A formed ABS dome, 2.7 mm thick, covers the base of an indoor robot and needs a post near each front corner to hold it down to the steel floor plate. The post stands on the plate, where an M4 screw comes up on its axis and reaches 7 mm above the surface. The dome's inner face is 116 mm above the plate on that axis; it falls away to one side at 20 degrees and curves at a radius of roughly 150 mm. No screw may show on the dome. Each post carries a quarter of the dome's weight, a couple of newtons, plus knocks, and the dome comes off for service by the screws below. We need 200 a year.

With no screw allowed through the dome, the post has to be bonded to it, so I print it in ABS as well: the same cement dissolves both faces. It is printed upright.

The shaft is 14 mm across. Over the last 22 mm it widens to a 22 mm pad, which gives about two and a half times the shaft's area for the cement. The pad's top is part of a sphere of 150 mm radius, leaning 20 degrees, so it lies against the ceiling with a thin, even joint.

The foot has a hole 5 mm wide and 8 mm deep for a melted-in M4 insert. The screw's 7 mm stays clear of the bottom, and the brass thread stands being undone at each service, which a thread cut in ABS would not.

The part in build123d (millimetres):

```python
"""Front dome post."""

import math
from build123d import *

CASTER_H = 70
PLATE_T = 9.53
PLATE_TOP = CASTER_H - PLATE_T
DOME_POSTS = {"front": (108, -104, 176.5, -43), "rear": (118, 48, 183.9, 4)}  # x, y, the ceiling's height and the way it falls
POST_D, POST_PAD_D, POST_LEAN, CEILING_R = 14, 22, 20, 150
INSERT_L = {2.5: 4, 3: 5, 4: 6}
Y = Vector(0, 1, 0)
Z = Vector(0, 0, 1)
UPRIGHT = (Align.CENTER, Align.CENTER, Align.MIN)
CUT = Mode.SUBTRACT


def peg(places, way, d, length, mode=Mode.ADD):
    """Cylinders that start at the places and run along way."""
    with Locations(*[Plane(place, z_dir=way).location for place in places]):
        Cylinder(d / 2, length, align=UPRIGHT, mode=mode)


def hole(places, way, d, depth):
    peg(places, way, d, depth, CUT)


def insert_holes(places, way, d):
    hole(places, way, d + 1, INSERT_L[d] + 2)


def outline(corners, plane=Plane.XY):
    """A polygon; a corner with a third number is rounded to that radius."""
    with BuildSketch(plane) as sketch:
        Polygon(*[corner[:2] for corner in corners], align=None)
        for corner in corners:
            if len(corner) > 2:
                fillet(sketch.vertices().sort_by_distance((*corner[:2], 0))[0], corner[2])
    return sketch.sketch


def turned(profile, mode=Mode.ADD):
    """A profile of (radius, z) corners, revolved about z."""
    revolve(outline(profile, Plane.XZ), Axis.Z, mode=mode)


end = "front"

top, lean = DOME_POSTS[end][2] - PLATE_TOP, Vector(math.sin(math.radians(POST_LEAN)), 0, math.cos(math.radians(POST_LEAN)))
with BuildPart() as post:
    turned([(0, 0), (POST_D / 2, 0), (POST_D / 2, top - 22), (POST_PAD_D / 2, top - 10), (POST_PAD_D / 2, top + 6), (0, top + 6)])
    with Locations(Plane(Z * top - lean * CEILING_R, x_dir=-lean, z_dir=Y)):
        Sphere(CEILING_R, mode=Mode.INTERSECT)
    insert_holes([(0, 0, 0)], Z, 4)

result = post.part
```
